One end wall a year is needed for a bedside clock, to carry its displays, its lamp and its three setting buttons. It closes a box 127 mm wide, covering the ends of the floor, whose top is 5 mm above the bottom edge, and of a loose lid between 101 and 106 mm; the side walls leave 117 mm clear inside. It must hold a text display with a 71.3 × 24.3 mm bezel standing 7.6 mm proud of an 80 × 36 mm board, a four-digit display with a 50 × 19 mm face 8 mm deep on a 50 × 27 mm board, a 5 mm indicator lamp, and three push buttons with 7 mm threaded bushes, 11 mm rear flanges and 2 N operating force, in a dry bedroom.

The two display boards and a row of buttons must stack within the 96 mm between floor and lid. I cut the wall from 5 mm plywood by laser, since every feature is a through opening, and varnish it.

- **Outline:** 127 × 108 mm. The top stands 2 mm above the lid and keeps it from sliding endways.
- **Text display:** window 71.7 × 24.7 mm, centred 82 mm up. Its board then ends 1 mm below the lid.
- **Buttons:** three 7.4 mm holes at 49 mm height, 30 mm apart, which gives each finger room. Their flanges clear the boards above and below by 9.5 and 4 mm.
- **Digits:** window 50.4 × 19.4 mm at 26 mm height, set 11 mm to the left. That leaves room for the lamp's 5.4 mm hole beside it, with 5 mm of wood between.

Each opening is 0.4 mm over its part. Both displays are deeper than the sheet, so their faces can sit flush with the outside.

CAD program (build123d, mm):

```python
"""Front wall, lying on its inner face. Seen from outside, x (names in _Y) runs to the right from the middle, and y (names in _Z) up from the bottom edge."""

from build123d import *

PLY = 5
BOX_W = 127
END_H = 108
CUT_PLAY = 0.4  # of a cut-out round the part in it
LCD_Z = 82
LCD_BEZEL_W = 71.3
LCD_BEZEL_H = 24.3
BUTTON_Z, BUTTON_PITCH = 49, 30
BUTTON_BUSH_D = 7
DIGITS_Y, DIGITS_Z = -11, 26
DIGITS_W = 50
DIGITS_H = 19
LED_Y = 22
LED_D = 5

with BuildPart() as wall:
    with BuildSketch():
        Rectangle(BOX_W, END_H, align=(Align.CENTER, Align.MIN))
        with Locations((0, LCD_Z)):  # window for the bezel of a 1602 LCD
            Rectangle(LCD_BEZEL_W + CUT_PLAY, LCD_BEZEL_H + CUT_PLAY, mode=Mode.SUBTRACT)
        with Locations((DIGITS_Y, DIGITS_Z)):  # window for a 0.56 inch four-digit display
            Rectangle(DIGITS_W + CUT_PLAY, DIGITS_H + CUT_PLAY, mode=Mode.SUBTRACT)
        with Locations((0, BUTTON_Z)):
            with GridLocations(BUTTON_PITCH, 0, 3, 1):
                Circle((BUTTON_BUSH_D + CUT_PLAY) / 2, mode=Mode.SUBTRACT)
        with Locations((LED_Y, DIGITS_Z)):
            Circle((LED_D + CUT_PLAY) / 2, mode=Mode.SUBTRACT)
    extrude(amount=PLY)

result = wall.part
```
